Three planets roll inside this fixed gear, in a gearbox with a sun of 12 teeth that must give 10:1 with the carrier as output. The planets have 48 teeth, module 0.8, profile shift -0.4 and 39.36 mm tips. They are 20.5 mm wide and stand 24 mm from the axis.

The gear sits in an aluminium case with a 106 mm bore. Its upper face meets a shoulder that is open inside diameter 80. Four 6 mm pins stand 8 mm out of that shoulder on a 97 mm circle. A cover presses on the lower face. Neither shoulder nor cover may touch the planets. The gear takes 65 Nm of reaction at worst, in either direction, in grease. 300 a year.

For 10:1 the tooth count is 12 x (10 - 1) = 108, which also fits the planets: 12 + 2 x 48. At worst each planet pushes with 65 / (3 x 0.0432) = 500 N. That is modest, so quenched and tempered 42CrMo4 serves without further hardening.

I turn the ring from tube, broach the teeth right through and grind the outside. The outside is 105.985 mm, close in its bore, because this seat alone centres the teeth. The pins only stop rotation, so their holes are 6.1 mm and can't pull the ring off centre.

The ring is 22.5 mm thick, 2 mm more than the planets, and so holds shoulder and cover off their faces. Tooth tips are cut back to 84.48 mm to clear the planets' root fillets. Between tooth roots and outside there are 9 mm of wall, and the pin holes leave about 1.5 mm on either side. Only at the upper face does the 1 mm lead-in thin the outer side to 0.4 mm; the pins push along their circle, not against that edge.

CAD program (FreeCAD, mm):

```python
"""Internal gear."""

import math
import FreeCAD as App
import Part
from FreeCAD import Vector

EDGE = 0.5
LEAD = 1  # lead-in of seats and spigots
CLOSE_FIT = 0.015  # play in its bore of a seat that centres a gear
DOWEL = (6, 16)
NEEDLE_BEARING_L = 10  # width
SMALL_MODULE = 0.8
SUN_TEETH = 12
PLANET_TEETH = 48
SUN_SHIFT = 0.4
SMALL_BACKLASH = 0.03  # off each wheel: 0.082 of radial room for 0.066 of offsets, run-outs and growth; 9 arcmin at the carrier
ANNULUS_TEETH = SUN_TEETH + 2 * PLANET_TEETH
ANNULUS_TIP_D = SMALL_MODULE * (ANNULUS_TEETH - 1.6 - 2 * SUN_SHIFT)  # tips cut back, clear of the planets' root fillets
ANNULUS_ROOT_D = SMALL_MODULE * (ANNULUS_TEETH + 2.5 - 2 * SUN_SHIFT)
CUP_SUNK = 0.25
PLANET_B = 2 * (NEEDLE_BEARING_L + CUP_SUNK)
ANNULUS_B = PLANET_B + 2  # holds body and cover off the planets' faces


def circle_of(diameter, count, z):
    """Evenly spaced points on a circle."""
    return [Vector(diameter / 2 * math.cos(a), diameter / 2 * math.sin(a), z) for a in (2 * math.pi * k / count for k in range(count))]


ANNULUS_D = 106
ANNULUS_DOWELS = circle_of(97, 4, ANNULUS_B)
ANNULUS_SLIP = 0.1  # play of the internal gear on its dowels, which only key it: its seat centres it, and the cover clamps it


def drilled(places, diameter, depth):
    return [Part.makeCylinder(diameter / 2, depth, place - Vector(0, 0, depth)) for place in places]


def reamed(places, diameter, depth, over=0):
    """Blind dowel holes, with the pilot drill's run-out."""
    return drilled(places, diameter + over, depth) + drilled(places, diameter - 0.2, depth + 1)


def flank(module, teeth, shift, root_d, tip_d, backlash):
    """One involute flank from root to tip: (radius, angle from the middle of the tooth)."""
    pressure = math.radians(20)
    pitch_r = module * teeth / 2
    base_r = pitch_r * math.cos(pressure)
    half = (module * (math.pi / 2 + 2 * shift * math.tan(pressure)) - backlash) / 2 / pitch_r + math.tan(pressure) - pressure
    radii = [root_d / 2 + (tip_d - root_d) / 2 * k / 6 for k in range(7)]
    rolls = [math.acos(min(base_r / r, 1)) for r in radii]
    return [(r, half - math.tan(a) + a) for r, a in zip(radii, rolls)]


def spline(points):
    curve = Part.BSplineCurve()
    curve.interpolate(points)
    return curve.toShape()


def toothed(teeth, side, turned=0):
    """The face of a gear with this flank, its first tooth `turned` degrees from x."""
    edges = []
    pitch = 2 * math.pi / teeth
    (root, foot), (tip, land) = side[0], side[-1]
    for k in range(teeth):
        middle = math.radians(turned) + pitch * k
        at = lambda r, a: Vector(r * math.cos(middle + a), r * math.sin(middle + a), 0)
        edges += [
            spline([at(r, -a) for r, a in side]),
            Part.Arc(at(tip, -land), at(tip, 0), at(tip, land)).toShape(),
            spline([at(r, a) for r, a in side[::-1]]),
            Part.Arc(at(root, foot), at(root, pitch / 2), at(root, pitch - foot)).toShape(),
        ]
    return Part.Face(Part.Wire(edges))


ANNULUS_GAP = flank(SMALL_MODULE, ANNULUS_TEETH, -SUN_SHIFT, ANNULUS_TIP_D, ANNULUS_ROOT_D, -SMALL_BACKLASH)

gear = Part.makeCylinder((ANNULUS_D - CLOSE_FIT) / 2, ANNULUS_B)
for z, size in ((0, EDGE), (ANNULUS_B, LEAD)):
    rim = [e for e in gear.Edges if isinstance(e.Curve, Part.Circle) and abs(e.CenterOfMass.z - z) < 1e-6]
    gear = gear.makeChamfer(size, rim)

gear = gear.cut(toothed(ANNULUS_TEETH, ANNULUS_GAP, 180 / ANNULUS_TEETH).extrude(Vector(0, 0, ANNULUS_B)))
gear = gear.cut(reamed(ANNULUS_DOWELS, DOWEL[0], DOWEL[1] / 2 + 1, ANNULUS_SLIP))

result = gear
Part.show(result)
```
